Heights count from the pipe's axis, with the valve shut.

- The gate shuts a 6 inch slurry line at 10 bar from either side, and parts two rubber sleeves as it comes down.
- Sleeves: noses meet at the middle plane in a ring from 153 to 168 mm diameter.
- Slot 187 mm wide, running to 160 mm below the axis; guides 9 mm apart bear on the gate outside 92 mm radius.
- Stroke 195 mm upward. Open, the edge must clear the sleeves' noses.
- Stem: a 25.5 mm fork with an 8.6 mm slot, closed 204 mm up; 11.9 mm pin at 186 mm. Thrust up to 17 kN.
- Lock pins of 8 mm at ±81.5 mm, 197 mm up.
- A rubber lip wipes all four sides.
- Abrasive slurry with chlorides, 60 °C. 600 a year.

Pressure sets the thickness. For a plate held at 92 mm radius, 8 mm gives 1.24 × 1 × (92/8)² = 164 MPa; 6 mm would give 292 MPa, over the 240 MPa proof stress of stainless 316. That grade also stands the chlorides. Cold-rolled sheet is even enough to seal on as supplied, once polished.

The edge sits 110 mm below the axis when shut and 85 mm above when open, 1 mm outside the noses. It is ground to 11° on each face with a 1 mm land, so full thickness begins 92 mm below the axis, past the 84 mm seat. A 7° wedge would be 28.5 mm long and leave thin steel over the seat.

At 186 mm wide, the gate has 0.5 mm of play at each side of the slot. Its long edges are chamfered 0.5 mm to spare the wiping lip.

The top carries an eye of 17 mm radius for the pin, 1 mm short of the fork's root, and two lugs with 9 mm lock holes. The outline is laser cut and the holes drilled.

The part in CadQuery (millimetres):

```python
"""Gate. LOCK_Z, GATE_TOP, PIN_Z and GATE_EDGE count from the floor, 200 mm below the pipe's axis."""

import math
import cadquery as cq

LOCK_Z = 397  # lock pins, with the valve shut
GATE_W, GATE_TOP, PIN_Z = 186, 400, 386
GATE_T, GATE_EDGE, WEDGE, LAND, EYE_R, GATE_CHAMFER = 8, 90, 11, 1, 17, 0.5  # cold-rolled sheet, within 0.2 of its thickness
LOCK_X, LOCK_D, LUG_R = 81.5, 9, 10  # locked by an 8 mm pin on each side
PIN_HOLE = 12


def tan(degrees):
    return math.tan(math.radians(degrees))


def gate_blank():
    """y counts from the gate's edge."""
    top, lock = GATE_TOP - GATE_EDGE, LOCK_Z - GATE_EDGE
    lug = 2 * (GATE_W / 2 - LOCK_X)
    plate = (
        cq.Workplane("XY")
        .box(GATE_W, top, GATE_T, centered=(True, False, True))
        .edges("|Z and <Y")
        .fillet(3)
    )
    lugs = (  # lugs for the lock pins
        cq.Workplane("XY")
        .pushPoints([(-LOCK_X, lock - LUG_R), (LOCK_X, lock - LUG_R)])
        .rect(lug, 4 * LUG_R)
        .extrude(GATE_T / 2, both=True)
        .edges("|Z")
        .fillet(LUG_R - 4)
    )
    eye = (  # eye for the clevis pin, inside the fork
        cq.Workplane("XY")
        .center(0, PIN_Z - GATE_EDGE)
        .circle(EYE_R)
        .extrude(GATE_T / 2, both=True)
    )
    return plate.union(lugs).union(eye)


wedge = (GATE_T - LAND) / 2 / tan(WEDGE)
profile = (
    cq.Workplane("YZ")
    .polyline([(0, LAND / 2), (0, -LAND / 2), (2 * wedge, LAND / 2 - GATE_T), (LOCK_Z, -GATE_T), (LOCK_Z, GATE_T), (2 * wedge, GATE_T - LAND / 2)])
    .close()
    .extrude(GATE_W, both=True)
)
section = (  # the long edges are broken to spare the top seal
    cq.Workplane("XZ")
    .rect(GATE_W, GATE_T)
    .extrude(-LOCK_Z)
    .edges("|Y")
    .chamfer(GATE_CHAMFER)
)

result = (
    gate_blank()
    .intersect(profile)
    .intersect(section)
    .copyWorkplane(cq.Workplane("XY", origin=(0, 0, GATE_T / 2)))
    .pushPoints([(0, PIN_Z - GATE_EDGE)])
    .hole(PIN_HOLE)
    .pushPoints([(x, LOCK_Z - GATE_EDGE) for x in (-LOCK_X, LOCK_X)])
    .hole(LOCK_D)
)
```
